A rubber seal at the end of a linear slider needs a stiff back that the rubber can be bonded to and that two screws can clamp.

From the rail's base and centreline:
- Two M3 pan head screws at ±16 mm, 24.5 mm high, about 400 N each, clamp it onto the ends of 6 mm sleeves.
- A 15 mm screw turns through it, axis 24 mm high.
- A plastic plate lies 0.2 mm behind it.
- Rail: walls at ±24 mm, floor 8.2 mm high, rising into each wall in an 8 mm cove. It must not touch.
- A table may pass over at 48 mm.
- The rubber carries a ring-shaped buffer, 23 mm outside, that meets the end stop with 550 N.
- 60,000 a year.

It is a flat piece with three holes, so one stroke of a compound die makes it from 1 mm DC01 sheet. Tumbling removes the burr, and phosphating gives the rubber a surface to bond to.

The outline is 43.6 mm wide, 2.2 mm clear of each wall. Its lower edge is 8.9 mm high in the middle and slopes up at the sides to clear the coves. Above the screws it steps in to a 23 mm tower that backs the rubber over the turning screw.

The centre hole is 17 mm, 1 mm clear of the screw all round, so the steel stays off it. The M3 holes are 3.4 mm.

On its two sleeves alone, 1 mm sheet would bend under the buffer's 550 N. It doesn't have to carry that: after 0.2 mm it rests on the plastic plate behind.

CAD program (build123d, mm):

```python
"""Seal plate, drawn flat: x runs across from the rail's centreline, y is the height above the rail's base (the names in Z), and z is the thickness."""

from build123d import *

AXIS_Z = 24
CLEARANCE = {2.5: 2.9, 3: 3.4, 5: 5.5}  # ISO 273 medium
BELLY_X = 10
STACK_X = 16
STACK_Z = 24.5
PLATE_T = 1
SEAL_W = 43.6
TOWER_W, TOWER_Z, SHOULDER_Z, STACK_R = 23, 38.5, 30.3, 1.2
STACK_BELLY_Z, STACK_BILGE_Z = 8.9, 13.1
PLATE_BORE = 17
SIDES = (1, -1)


def both_sides(half):
    return [*half, *[(-x, z) for x, z in reversed(half)]]


def stack_corners(width):
    return both_sides([(BELLY_X, STACK_BELLY_Z), (width / 2, STACK_BILGE_Z), (width / 2, SHOULDER_Z), (TOWER_W / 2, SHOULDER_Z), (TOWER_W / 2, TOWER_Z)])


def stack_outline(width):
    """The stepped outline, with rounded corners."""
    with BuildSketch() as outline:
        Polygon(*stack_corners(width), align=None)
        fillet(outline.vertices(), STACK_R)
    return outline.sketch


outline = stack_outline(SEAL_W)
with BuildPart() as plate:
    extrude(outline, amount=PLATE_T)
    with Locations((0, AXIS_Z)):
        Hole(PLATE_BORE / 2)
    with Locations(*[(s * STACK_X, STACK_Z) for s in SIDES]):
        Hole(CLEARANCE[3] / 2)

result = plate.part
```
